- Carries a spray nozzle below a drone's motor and guides the hose to it.
- Datum: the stop inside a rubber boot that holds the rod's upper end; distances downwards, mm.
- Boot: grips the first 30 mm, with a bore made for a 14 mm round.
- Nozzle: a socket of 14.1 bore and 14 deep, its floor at 158. An M3 screw enters from the inboard side, 10.5 above that floor, and its tip must lock the rod.
- Hose: 6 mm, arriving from inboard and above at 42 degrees to the rod. It meets the axis at about 50, turns down with a 22 mm bend radius, and runs inside to the nozzle.
- Nozzle mass: 34 g. The rod may be knocked by crops.
- Pesticide outside, and inside if the hose leaks.
- 12,000 a year.

Boot and socket both want a 14 mm round, and the hose must run inside it, so the rod is a tube. A 1 mm wall leaves a 12 mm bore, room for the 6 mm hose to bend into line. In 6061 aluminium it weighs about 17 g. Anodising protects it from the spray.

It is sawn to 158 mm, from the boot's stop to the socket's floor. Two openings are then cut, both on the inboard side.

The hose enters through a slot 7 mm wide and 20 mm long, from 34.5 to 54.5 mm below the top. It is long because the hose crosses the wall at a slant. It starts 4.5 mm below the boot, so the rubber does not cover it. Only one wall is cut, and the other side stays whole.

A 3.2 mm hole, 10.5 mm above the lower end, takes the screw's tip. It stops the nozzle turning or dropping off.

The part in FreeCAD (millimetres):

```python
"""Drop rod. z runs upwards, with the boot's stop at z = -44; inboard is -x."""

import FreeCAD as App
import Part
from FreeCAD import Vector

ROD_D = 14
ROD_Z = (-44, -202)
ROD_SLOT = (-82, -95)
X = Vector(1, 0, 0)


def sleeve(outside, bore, start, end):
    base = Vector(0, 0, start)
    outer = Part.makeCylinder(outside / 2, end - start, base)
    return outer.cut(Part.makeCylinder(bore / 2, end - start, base))


SLOT_W = 7
ROD_SCREW = Vector(-13, 0, ROD_Z[1] + 10.5)  # its tip enters a hole in the rod

rod = sleeve(ROD_D, ROD_D - 2, *ROD_Z[::-1])

r = SLOT_W / 2
top, bottom = ROD_SLOT
slot = Part.Wire([
    Part.LineSegment(Vector(0, r, bottom), Vector(0, r, top)).toShape(),
    Part.Arc(Vector(0, r, top), Vector(0, 0, top + r), Vector(0, -r, top)).toShape(),
    Part.LineSegment(Vector(0, -r, top), Vector(0, -r, bottom)).toShape(),
    Part.Arc(Vector(0, -r, bottom), Vector(0, 0, bottom - r), Vector(0, r, bottom)).toShape(),
])
rod = rod.cut(Part.Face(slot).extrude(Vector(-ROD_D, 0, 0)))
rod = rod.cut(Part.makeCylinder(3.2 / 2, 10, ROD_SCREW, X))

result = rod
Part.show(result)
```
